A fruit crate is weighed while a robot fills it. Please design the bridge that carries the load cell.

It lies on two level aluminium profiles, each 40 mm wide, with their middles at x ±149 mm. Each has a slot along its middle that takes M6 slot nuts; fix at y 0. The load cell stands on top, along x, from −75 to +75 and 40 mm wide. Only its left foot touches, and is screwed from below with M6 at x −60, y ±10. The rest hangs 2 mm above the bridge and must stay free.

The crate, its platform and the fruit weigh 90 N, centred over x 0. If the bridge bends, the crate tips and touches its surroundings, so keep the sag under 0.2 mm. Damp air and fruit juice. One per robot, 20 robots a year.

Stiffness decides here. The cell passes the whole load through its left foot, with a tipping moment, so the bridge right of that foot bends most: 45 N × 209 mm = 9.4 Nm.

I choose a flat steel bar shape, 338 × 70 × 8 mm. At the two screw holes it bears only about 16 MPa, but it sags just 0.09 mm. Aluminium of the same thickness would sag three times as far and miss the limit.

The length reaches the outer faces of both profiles, so the ends rest on their full width. The 70 mm leave 15 mm beside the cell at each side. All four holes are 6.6 mm, which lets the bridge settle on its slot nuts without strain.

It is cut by laser in one go, with the holes and 4 mm corners. Its edges are broken 0.3 mm, then it is zinc-plated against the damp.

CAD program (build123d, mm):

```python
"""Cell plate."""

from collections import defaultdict
from functools import cache
from build123d import *

SIDES = (-1, 1)
CLEARANCE = {1.6: 1.8, 2.5: 2.9, 3: 3.4, 4: 4.5, 5: 5.5, 6: 6.6, 8: 9, 10: 11}
EDGE_BREAK = 0.3  # on the cut edges of panels and plates
BAR = 40
GUIDE_X = 150
ARM_X = GUIDE_X - 1
CELL_PLATE_T = 8


def section(points, lead_in=0.0):
    """Half the section of a round piece from (diameter, z) corners; lead_in chamfers the outer ones."""
    corners = [Vector(d / 2, 0, z) for d, z in points]
    corners = [b for a, b in zip(corners[-1:] + corners, corners) if (b - a).length > 1e-6]
    turn = sum(a.cross(b).Y for a, b in zip(corners, corners[1:] + corners[:1]))
    out = []
    for a, b, c in zip(corners[-1:] + corners, corners, corners[1:] + corners[:1]):
        outer = lead_in and (b - a).cross(c - b).Y * turn > 1e-6 and abs((b - a).dot(c - b)) < 1e-6 and min((b - a).length, (c - b).length) > 2.2 * lead_in and b.X
        out += [b + (a - b).normalized() * lead_in, b + (c - b).normalized() * lead_in] if outer else [b]
    return Face(Wire.make_polygon(out))


def drill(holes):
    """Drills, countersinks and taps the piece in hand."""
    for h in holes:
        mouth = h.tap or h.d
        corners = [(0, 1), (h.sink + 2, 1), (mouth, (mouth - h.sink) / 2)] if h.sink else [(0, 0.2), (mouth, 0.2)]
        corners += [(h.tap, -h.thread), (h.d, -h.thread)] if h.tap else []
        add(h.place * Solid.revolve(section(corners + [(h.d, -h.depth), (0, -h.depth - 0.3 * h.d)]), 360, Axis.Z), mode=Mode.SUBTRACT, clean=False)


def outline(points, plane=Plane.XY, radius=0):
    face = Face(Wire.make_polygon([(x, y, 0) for x, y in points]))
    face = face if face.normal_at().Z > 0 else Face(Wire.make_polygon([(x, y, 0) for x, y in points[::-1]]))
    return plane * (face.fillet_2d(radius, face.vertices()) if radius else face)


def break_edges(sheet, thickness):
    """Breaks the outline and the openings of the sheet in hand, on both faces; holes that a screw's head covers stay square."""
    normals = defaultdict(list)
    for face in sheet.faces():
        for edge in face.edges():
            if abs(edge.length - thickness) > 0.01 and not (edge.is_closed and edge.radius < CLEARANCE[10] / 2):
                normals[edge].append(face.normal_at(edge @ 0.5))
    chamfer([edge for edge, pair in normals.items() if pair[0].dot(pair[-1]) < 0.5], EDGE_BREAK)


def plate(xs, ys, thickness, holes=(), windows=(), radius=2, deburred=False):
    """A flat piece of sheet; windows are (x, y, diameter) or (x, y, width, height)."""
    with BuildPart() as sheet:
        with BuildSketch():
            add(outline([(xs[0], ys[0]), (xs[1], ys[0]), (xs[1], ys[1]), (xs[0], ys[1])], radius=radius))
            for x, y, *size in windows:
                with Locations((x, y)):
                    Circle(size[0] / 2, mode=Mode.SUBTRACT) if len(size) == 1 else RectangleRounded(*size, 1, mode=Mode.SUBTRACT)
        extrude(amount=thickness)
        if deburred:
            break_edges(sheet, thickness)
        drill(holes)
    return sheet.part


def centred(size):
    return -size / 2, size / 2


CELL_FIXED = [(-60, side * 10) for side in SIDES]


@cache
def make_cell_plate():
    return plate(centred(2 * ARM_X + BAR), centred(70), CELL_PLATE_T, windows=[(*p, CLEARANCE[6]) for p in CELL_FIXED + [(side * ARM_X, 0) for side in SIDES]], radius=4,
                 deburred=True)


result = make_cell_plate()
```
